Design the joint between a quadcopter's leg and its skid. Both are stock carbon tubes, and either must be replaceable after a crash.

Put the datum on the skid's axis, y along the skid, z up the leg. The skid tube is 10 mm in diameter and runs through. The leg tube is 16 mm, square to the skid, and its end stands at z 6. The leg leans 18° from upright. Foam sleeves on the skid begin 21 mm to each side of the datum, and the floor is 9.5 mm below the skid's axis.

In a bad landing 52 N pushes up on the skid, as far as 113 mm from the leg. The hall is dry. Yearly need: 40.

One printed piece of PA12 can hold both tubes, and 40 a year would not repay a mould.

The tee is slit 1.2 mm wide in the plane that contains both tubes, from the skid's axis upward. The wall under the skid, 2.4 mm thick, stays whole and acts as the hinge. Four M3 screws across the slit therefore close the tee on leg and skid together, and neither tube needs a hole. Each side of the leg has one screw at z 10.8 and one at z 22.

The skid is held over 40 mm, which fits between the foam sleeves. The leg is held from z 6 to 27. The landing moment is 52 × 113 = 5.9 N m. Over two thirds of this length, 14 mm, it presses the leg against the tee with 420 N at top and bottom, on opposite sides. When the skid's -y end lands, the upper force meets the -y ear near its upper screw, and when the +y end lands, it meets the +y ear in the same way. An ear that ended at z 14.6, just above its lower screw, would leave the top 12.4 mm of the slit on its side with neither ear nor screw, and the force would spread the 2.1 mm walls. Both ears therefore rise to z 26. Both bores have 0.25 mm of play for assembly, and the leg's mouth is chamfered. The body is 15 mm across at the skid, so it stays 2 mm off the floor.

The model, in FreeCAD:

```python
"""Skid tee. Slit in the plane of both tubes, so that its four screws close it on leg and skid."""

import FreeCAD as App
import Part
from FreeCAD import Vector

TUBE_D = 10
LEG_D = 16
LEG_START = 6
M3_CLEAR = 3.4
CLAMP_D, CLAMP_PLAY, EAR_T, EAR_Y, EAR_R, SLIT = 20.5, 0.25, 7, 14, 3.8, 1.2
TEE_D, TEE_L, TEE_H = 15, 40, 27
TEE_PINCHES = ((-EAR_Y, 10.8), (EAR_Y, 10.8), (-EAR_Y, 22), (EAR_Y, 22))  # alike on both sides, as either end of the skid may land first

X, Y, Z = Vector(1, 0, 0), Vector(0, 1, 0), Vector(0, 0, 1)


def half_section(*points):
    """The outline of a round piece, as radius and height."""
    corners = [Vector(r, 0, z) for r, z in points]
    return Part.Face(Part.makePolygon(corners + corners[:1]))


clamp = half_section(
    (0, 0), (TEE_D / 2 - 0.5, 0), (CLAMP_D / 2, LEG_START), (CLAMP_D / 2, TEE_H), (0, TEE_H)
).revolve(Vector(0, 0, 0), Z, 360)
sleeve = Part.makeCylinder(TEE_D / 2, TEE_L, Vector(0, -TEE_L / 2, 0), Y)

reach = EAR_Y + EAR_R
web = Part.makeBox(EAR_T, 2 * reach, TEE_H - 1, Vector(-EAR_T / 2, -reach, 0))
web = web.makeFillet(3, [e for e in web.Edges if e.CenterOfMass.z > TEE_H - 1.1 and abs(e.CenterOfMass.y) > 1])

tee = clamp.multiFuse([sleeve, web]).removeSplitter()

tee = tee.cut(Part.makeCylinder((TUBE_D + CLAMP_PLAY) / 2, TEE_L, Vector(0, -TEE_L / 2, 0), Y))
tee = tee.cut(Part.makeCylinder((LEG_D + CLAMP_PLAY) / 2, TEE_H, Vector(0, 0, LEG_START)))
tee = tee.cut(Part.makeCone(LEG_D / 2 - 0.4, LEG_D / 2 + 0.6, 1, Vector(0, 0, TEE_H - 1)))
tee = tee.cut(Part.makeBox(SLIT, TEE_L, TEE_H, Vector(-SLIT / 2, -TEE_L / 2, 0)))
for y, z in TEE_PINCHES:
    tee = tee.cut(Part.makeCylinder(M3_CLEAR / 2, EAR_T + 1, Vector(-(EAR_T + 1) / 2, y, z), X))

result = tee.removeSplitter()
Part.show(result)
```
